A nut is wanted to clamp the propeller of a small pusher aircraft and form the pointed end of the drive. It bears on a 10 mm washer. Out of that washer stands an M5 left-hand stud, 6 mm long. The joint passes up to 0.16 N m to the propeller by friction and turns at 12,000 rpm. Owners change propellers at the field, so a plain 2 mm pin must be enough to tighten it. It sees rain, grass and sunlight. Nothing limits its length behind the washer. Production is 12,000 a year.

At a friction of 0.2 on the washer's mean radius of about 4 mm, 0.16 N m needs a clamping force of 0.16 / (0.2 x 0.004) = 200 N. On an M5 thread that takes about 0.2 N m of tightening, or 7 N on a pin held 30 mm out.

I turn the nut from 6061-T6 bar: light, true to its axis at 12,000 rpm, and quick on a bar lathe. It is 12 mm across and 17 mm long, with a curved flank down to a 2 mm tip. The thread is 7.5 mm deep, so the 6 mm stud never bottoms.

The 2 mm cross hole lies 12.8 mm from the face, which leaves 1 mm of metal beyond the point of the tapping drill. The flank slopes there, so a drill would wander; a 3 mm spot face on each side gives it a flat start. Black anodising protects the surface.

The model, in build123d:

```python
"""Spinner nut."""

import math
from build123d import *

SIDES = (1, -1)  # the two ends of the cross hole
NUT_D, NUT_L = 12, 17
ON_BASE = (Align.CENTER, Align.CENTER, Align.MIN)
COLLET_THREAD = (5, 9)
NUT_BORE, NUT_CROSS = (4.2, 9.5, 7.5), (2, 12.8)  # tap drill, its depth, the thread's; the tommy hole
NUT_SPOT = (3, 2.8)  # the spot faces on which that hole is drilled: their size, and their floors from the axis
POINT = 1 / math.tan(math.radians(59))  # a drill's point, by its radius
NUT_ARC = ((NUT_D / 2, 3), (1, NUT_L), 22.1)  # its flank: from, to, radius

r = COLLET_THREAD[0] / 2
with BuildPart() as nut:
    with BuildSketch(Plane.XZ):
        with BuildLine():
            Polyline(NUT_ARC[1], (0, NUT_L), (0, NUT_BORE[1] + NUT_BORE[0] / 2 * POINT), (NUT_BORE[0] / 2, NUT_BORE[1]), (NUT_BORE[0] / 2, NUT_BORE[2]), (r, NUT_BORE[2]), (r, 0), (NUT_D / 2, 0), NUT_ARC[0])
            RadiusArc(NUT_ARC[0], NUT_ARC[1], -NUT_ARC[2])
        make_face()
    revolve(axis=Axis.Z)
    with Locations((0, 0, NUT_CROSS[1])):
        Cylinder(NUT_CROSS[0] / 2, NUT_D, rotation=(0, 90, 0), mode=Mode.SUBTRACT)
    with Locations(*[Plane((s * NUT_SPOT[1], 0, NUT_CROSS[1]), z_dir=(s, 0, 0)) for s in SIDES]):
        Cylinder(NUT_SPOT[0] / 2, NUT_D, align=ON_BASE, mode=Mode.SUBTRACT)

result = nut.part
```
